Needed: one toothed strip a year, along which a stepper's pinion pulls a robot's carriage.

Datum: pinion axis x = 0; y = 0 at the carriage's near stop; z = 0 on the foot that the strip lies on.
- Pinion: 12 teeth, module 2, pressure angle 20 degrees, profile shift +0.35, face from z = 0.8 to 7.8. It travels from y = 0 to 400 and pulls with 33 N at most.
- The foot supports the strip from x = 10.7 to 24 and y = -90 to 490.
- Five 3 mm countersunk screws at x = 19.5 go through strip and foot into the bench. Their heads may not stand proud.
- Stop blocks 24 long sit on top at y = -59 and 459, each with two 2.5 mm wood screws at x = 19.5, 7.5 either side of its middle.
- Guide shoes pass round it and leave x = 9.9 to 26.8, up to z = 6.8.
- Indoors, dry, some dust.

A straight rack is a flat outline, so the laser cuts all its teeth from 6 mm plywood in one piece, 580 mm long. The screw holes are drilled afterwards in a jig.

The pinion's shift puts the rack's datum line at 12 + 0.35 × 2 = 12.7 mm. Tips stand at 10.7 and roots at 15.2, which leaves 0.5 mm of clearance at both. The gaps are 0.25 mm wider than half a pitch, so the mesh does not bind on a cut edge.

A tooth is 4.7 mm thick at its root and 4.5 mm high. With 33 N at its tip over the 5.2 mm of shared face, it bends at 33 × 4.5 / (5.2 × 4.7² / 6) = 7.8 MPa, which plywood stands.

The 69 gaps run at least two past each end of the travel; beyond them the strip is solid. Along the teeth, each bench screw sits behind a tooth and not a gap, where more wood is left beside its 6 mm countersink.

The part in CadQuery (millimetres):

```python
"""Rack."""

from math import pi, radians, tan
import cadquery as cq

THICK_PLY = 6
M3_HOLE = 3.2
TRAVEL = 400
RAIL_START, RAIL_LENGTH = -90, 580
RAIL_X = 19.5
RACK_BACK = 26
MODULE, PINION_TEETH, PINION_SHIFT, PRESSURE_ANGLE, BACKLASH = 2, 12, 0.35, 20, 0.25
PINION_R, TOOTH_PITCH = MODULE * PINION_TEETH / 2, pi * MODULE
RACK_LINE = PINION_R + PINION_SHIFT * MODULE
RACK_TIP, RACK_ROOT = RACK_LINE - MODULE, RACK_LINE + 1.25 * MODULE
RACK_GAPS = range(-2, 67)
BENCH_HOLES = [(tooth + 0.5) * TOOTH_PITCH for tooth in (-5, 15, 35, 55, 76)]  # for 3 mm countersunk wood screws
STOP_LENGTH = 24
STOP_SCREW_Y = 7.5
STOP_PILOT = 1.8
BENCH_COUNTERSINK = 6
SHOE_Y = 40
SHOE_THICK = 14
STOP_Y = (-SHOE_Y - (SHOE_THICK + STOP_LENGTH) / 2, TRAVEL + SHOE_Y + (SHOE_THICK + STOP_LENGTH) / 2)
STOP_SCREWS = [(RAIL_X, y + side * STOP_SCREW_Y) for y in STOP_Y for side in (-1, 1)]


half = lambda x: (TOOTH_PITCH / 2 + BACKLASH) / 2 + (RACK_LINE - x) * tan(radians(PRESSURE_ANGLE))

profile = [(RACK_BACK, RAIL_START), (RACK_TIP, RAIL_START)]
for gap in RACK_GAPS:
    y = gap * TOOTH_PITCH
    profile += [
        (RACK_TIP, y - half(RACK_TIP)),
        (RACK_ROOT, y - half(RACK_ROOT)),
        (RACK_ROOT, y + half(RACK_ROOT)),
        (RACK_TIP, y + half(RACK_TIP)),
    ]
profile += [(RACK_TIP, RAIL_START + RAIL_LENGTH), (RACK_BACK, RAIL_START + RAIL_LENGTH)]

rack = (
    cq.Workplane("XY")
    .polyline(profile)
    .close()
    .extrude(THICK_PLY)
    .faces(">Z")
    .workplane(origin=(0, 0, 0))
    .pushPoints(STOP_SCREWS)
    .hole(STOP_PILOT)
    .pushPoints([(RAIL_X, y) for y in BENCH_HOLES])
    .cskHole(M3_HOLE, BENCH_COUNTERSINK, 90)
)

result = rack
```
